- Covers the scanner on top of a running robot's head.
- Datum: the top of the head's floor plate, on its centre.
- A translucent ring, 114.6 to 120 mm in diameter and 8 mm high, stands on the plate's edge; the cover closes the head above it.
- Three screws of 2.9 x 13 mm come up through the 5 mm plate, evenly spaced on a 98 mm circle, one of them straight to the rear.
- Inside stands the scanner, 60 x 60 mm and 36 mm high, with 8 mm corner radii. It looks down through the plate and gives off 6.5 W.
- Its 5.5 mm cable leaves toward the rear, 28 mm up and 13 mm right of centre.
- A lamp ring of 80 to 89 mm lies on the plate and must stay uncovered.
- Outdoors; thirty a year.

Thirty covers a year suit printing in PA12 powder, which also allows feet, lip and vents in one piece.

The shell is a shallow drum, 126 mm across, so it overhangs the translucent ring by 3 mm all round. The side wall is 2 mm and the top 3 mm, 6 mm at the crown. The ceiling lies 47 mm above the plate, 11 mm over the scanner. At the bottom a lip turns inward and rests on the ring.

The three feet are 8 mm columns that run from the ceiling down past the ring to the plate. They stand outside the lamp ring, and their 11 mm pilot holes take the 8 mm of screw that comes through.

Three arc-shaped vents, 3.5 mm high, let the scanner's warm air out through the side wall, 40 to 43.5 mm above the plate. In the top they would drain it: in rain of 10 mm an hour, about 50 ml an hour would come in, stand on the plate inside the translucent ring and cover the 3 mm high lamp ring in some twenty minutes. In the side wall they still let in some spray, and some of the water that runs down the wall. The floor plate's designer is therefore asked for a 6 mm drain hole at the front, 53 mm from the plate's centre, between the lamp ring and the translucent ring. It would pass even all the rain that falls on the cover, about 125 ml an hour; without it, what comes in would stand on the plate. A 15 mm hole at the rear passes the cable with room to move. The raised crown has four shallow dimples.

CAD program (FreeCAD, mm):

```python
"""Head shell. Z = 0 is the underside of its lip, 8 mm above the top of the floor plate; X points forward, Y left."""

import math
import FreeCAD as App
import Part
from FreeCAD import Vector

HEAD_CABLE_Y = -13
CROWN_CIRCLE = 58
HEAD_D = 126
LIGHT_H = 8
HEAD_H = 45
HEAD_CIRCLE = 98
X, Z = Vector(1, 0, 0), Vector(0, 0, 1)


def polar(r, angle):
    return r * math.cos(math.radians(angle)), r * math.sin(math.radians(angle))


def circle_of(z, diameter, count, start=0):
    """Places on a bolt circle."""
    return [Vector(*polar(diameter / 2, start + 360 * k / count), z) for k in range(count)]


def closed(corners):
    """A face from corners that are one point, or the three points of an arc."""
    edges = []
    for corner, following in zip(corners, corners[1:] + corners[:1]):
        if len(corner) == 3:
            edges.append(Part.Arc(*corner).toShape())
        if (corner[-1] - following[0]).Length > 1e-6:
            edges.append(Part.LineSegment(corner[-1], following[0]).toShape())
    return Part.Face(Part.Wire(edges))


def outline(points):
    """A profile in the XZ plane through points (x, z) or (x, z, corner radius)."""
    corners = []
    for k, point in enumerate(points):
        p, r = Vector(point[0], 0, point[1]), point[2] if len(point) > 2 else 0
        if not r:
            corners.append([p])
            continue
        a, b = ((Vector(q[0], 0, q[1]) - p).normalize() for q in (points[k - 1], points[(k + 1) % len(points)]))
        half = a.getAngle(b) / 2
        corners.append([p + a * (r / math.tan(half)), p + (a + b).normalize() * (r / math.sin(half) - r), p + b * (r / math.tan(half))])
    return closed(corners)


def cylinders(places, diameter, height, way=Z):
    return [Part.makeCylinder(diameter / 2, height, p, way) for p in places]


feet = circle_of(-LIGHT_H, HEAD_CIRCLE, 3, 60)

# the shell, with the raised crown on its top
profile = outline([
    (56, 0), (HEAD_D / 2, 0, 3), (HEAD_D / 2, HEAD_H - 3, 6),
    (46, HEAD_H - 3), (44, HEAD_H), (14, HEAD_H), (13, HEAD_H - 3),
    (0, HEAD_H - 3), (0, HEAD_H - 6), (HEAD_D / 2 - 2, HEAD_H - 6, 3),
    (HEAD_D / 2 - 2, 2.5), (56, 2.5),
])
part = profile.revolve(Vector(0, 0, 0), Z, 360)
part = part.multiFuse(cylinders(feet, 8, LIGHT_H + HEAD_H - 5)).removeSplitter()

cuts = cylinders(feet, 2.3, 11)

# vents, in the side wall so that rain doesn't fall into them
vent_base, vent_h = Vector(0, 0, HEAD_H - 13), 3.5
vent = Part.makeCylinder(HEAD_D / 2 + 1, vent_h, vent_base, Z, 76)
vent = vent.cut(Part.makeCylinder(HEAD_D / 2 - 3, vent_h, vent_base))
for angle in (0, 120, 240):
    cuts.append(vent.rotated(Vector(0, 0, 0), Z, angle - 38))

cuts += cylinders(circle_of(HEAD_H, CROWN_CIRCLE, 4, 45), 4, 2, -Z)  # dimples in the crown
cuts += cylinders([Vector(-HEAD_D / 2, HEAD_CABLE_Y, 20)], 15, 8, X)

for tool in cuts:
    part = part.cut(tool)

result = part.removeSplitter()
Part.show(result)
```
